Between a painted steel control panel and its clear cover film, 0.125 mm thick, we need a layer that joins the two and hides the panel's openings.

The panel measures 238 x 95 mm; its middle is the datum, y upward. Sixteen silicone keys move in 13 mm holes, 4 x 4 at 16 mm pitch, centred on (71.5, 2). At rest each key's crown stands 0.3 mm above the panel. It should lift the film by 0.1 mm, no more, so that keys can be felt yet take little force.

The display is centred on (-56.5, 3.5). Its glass is 72 x 40 mm, in a frame of 83 x 50 mm that must not show. The film has the outline of this layer and must not catch on the panel's edge when wiped with wet cloths. 600 a year.

The keys settle the thickness. Their crowns stand 0.3 mm above the panel and may lift the film by 0.1, so the layer is 0.2 mm. Polyester film with adhesive on both faces comes in such gauges, does not swell when wet, and its grey colour hides the steel and the display's frame.

A steel-rule die cuts outline and openings in one stroke. The outline is 233.6 x 90.6 mm with 1 mm corners. It stays 2.2 mm inside the panel's edge, so a cloth does not meet the film's edge first.

The sixteen holes are 13 mm, like the panel's, so no adhesive reaches the keys and the film can flex over the whole opening. The display's window is 67 x 37 mm. It overlaps the glass by 2.5 mm at the sides and 1.5 mm above and below, which covers the frame.

The part in CadQuery (millimetres):

```python
"""Overlay spacer. Adhesive on both faces, between panel and overlay."""

import cadquery as cq

PANEL_W = 238
PANEL_H = 95
OVERLAY_SPACER_T = 0.2
OVERLAY_BORDER = 2.2
LCD_AT, WINDOW = (-56.5, 3.5), (67, 37)
KEYS_AT, KEY_PITCH, KEY_HOLE = (71.5, 2), 16, 13
OVERLAY = (PANEL_W - 2 * OVERLAY_BORDER, PANEL_H - 2 * OVERLAY_BORDER)

window = (
    cq.Workplane("XY")
    .center(*LCD_AT)
    .rect(*WINDOW)
    .extrude(OVERLAY_SPACER_T)
    .edges("|Z")
    .fillet(1)
)

keys = (
    cq.Workplane("XY")
    .center(*KEYS_AT)
    .rarray(KEY_PITCH, KEY_PITCH, 4, 4)
    .circle(KEY_HOLE / 2)
    .extrude(OVERLAY_SPACER_T)
)

spacer = (
    cq.Workplane("XY")
    .rect(*OVERLAY)
    .extrude(OVERLAY_SPACER_T)
    .edges("|Z")
    .fillet(1)
    .cut(window)
    .cut(keys)
)

result = spacer
```
